A robot vacuum's front bumper moves 4 mm back when it hits something, or 4 mm back and 2 mm in at one end. This part closes the bumper's foot, guides it and stops it. Datum: robot centre, on the floor; angles from straight ahead.

- Bumper: underside at 26.4 mm, outer radius 161.6 mm, ends 6 mm behind centre. Pilot holes for 2.2 mm tapping screws at radius 156.6 mm, ±8°, ±36° and ±70°.
- Chassis plate: 24 to 27 mm high. Its edge has a radius of 153 mm about a point 4 mm behind centre, and is notched for the screws at ±70°. A nose slot 3.8 mm wide guides the bumper at 153.3 mm ahead. Two side openings, 145 to 160 mm out, run from 14 mm ahead to 2 mm behind centre.
- Chassis pads at 0° and ±22° back up the stop. They stand 24 to 26.2 mm high; their outer faces have a radius of 159.5 mm about a point 4 mm behind centre.
- Fixed bottom cover inside: radius 143.5 mm.
- 120 N rearward on the nose.
- At least 20 mm clear of the floor.
- 100,000 a year.

The strip has to slide under the chassis plate while its guides reach up into it. I mould it in ABS as one arc, with a floor whose top is at 23.7 mm, 0.3 mm below the plate.

A 3.4 mm pin runs in the nose slot, so the bumper can both slide and swing. Near each end a key 3 mm wide and 12 mm long stands in the side opening. It touches the front edge at rest and the rear edge after 4 mm, and has room to move sideways. Under a hard shove the 2 mm outer wall lands on the three pads.

The inner edge has a radius of 146.4 mm, centred 2.2 mm forward. That leaves 5.1 mm to the bottom cover at the nose and 2.9 mm at the flanks, enough for 4 and 2 mm of travel. The screw heads sit in recesses 4.6 mm across, above the underside at 22 mm, so they do not catch on sills.

CAD program (CadQuery, mm):

```python
"""Lower strip."""

import math
import cadquery as cq

WALL = 2.0
DRAFT = 1.0
SIDES = (1, -1)  # left, right
SMALL = {"d": 2.2, "pilot": 1.75, "clear": 2.5, "boss": 4.6, "head": 4.2, "high": 1.8}
PLATE = 24.0  # underside of the chassis
SEAM = 29.0  # chassis to top shell
BUMPER_R = 161.6
BUMPER_END = 6.0
BUMPER_FOOT = 22.0
BUMPER_SEAM = 26.4
BUMPER_SCREW_R, BUMPER_SCREW_BEARINGS = 156.6, (-70, -36, -8, 8, 36, 70)
KEY_X, KEY_Y, KEY_W, KEY_L = 149.5, -8.0, 3.0, 12.0  # stop keys, free sideways
BUMP_PIN, BUMP_PIN_D = (0, -153.3), 3.4  # the bumper slides and swings on this pin: a hit on a flank moves that end 4 back and 2 in


def bearing_at(r, bearing):
    return (r * math.sin(math.radians(bearing)), -r * math.cos(math.radians(bearing)))


def level(z):
    """A horizontal workplane at height z."""
    return cq.Workplane("XY", origin=(0, 0, z))


BUMPER_SCREWS = [bearing_at(BUMPER_SCREW_R, b) for b in BUMPER_SCREW_BEARINGS]

lip = PLATE - 0.3
high = BUMPER_SEAM - lip

strip = (
    cq.Workplane("XZ")
    .polyline([
        (140, BUMPER_FOOT),
        (BUMPER_R - 0.6, BUMPER_FOOT),
        (BUMPER_R + 0.15, BUMPER_FOOT + 0.8),
        (BUMPER_R, BUMPER_SEAM - 0.3),
        (BUMPER_R - 0.3, BUMPER_SEAM),
        (BUMPER_R - WALL, BUMPER_SEAM),
        (BUMPER_R - WALL - 0.1, lip),
        (140, lip),
    ])
    .close()
    .revolve(200, (0, 0), (0, 1))
    .rotate((0, 0, 0), (0, 0, 1), -190)
)
strip = strip.cut(level(BUMPER_FOOT).center(0, -2.2).circle(146.4).extrude(lip - BUMPER_FOOT))
strip = strip.cut(
    level(BUMPER_FOOT)
    .box(340, 170 - BUMPER_END, SEAM - BUMPER_FOOT, centered=(True, False, False))
    .translate((0, BUMPER_END, 0))
)

# screw posts
post = cq.Solid.makeCone(3.4, 3.4 - high * math.tan(math.radians(DRAFT)), high)
for x, y in BUMPER_SCREWS:
    strip = strip.union(cq.Workplane(obj=post.moved(cq.Location((x, y, lip)))))
strip = strip.cut(
    level(BUMPER_FOOT)
    .pushPoints(BUMPER_SCREWS)
    .circle((SMALL["head"] + 0.4) / 2)
    .extrude(BUMPER_SEAM - WALL - BUMPER_FOOT)
)
strip = strip.cut(
    level(PLATE).pushPoints(BUMPER_SCREWS).circle(SMALL["clear"] / 2).extrude(BUMPER_SEAM - PLATE)
)

# stop keys and pin
strip = strip.union(
    level(lip)
    .pushPoints([(s * KEY_X, KEY_Y) for s in SIDES])
    .rect(KEY_W, KEY_L)
    .extrude(high)
    .edges("|Z")
    .fillet(1)
)
strip = strip.union(level(lip).center(*BUMP_PIN).circle(BUMP_PIN_D / 2).extrude(high))

result = strip
```
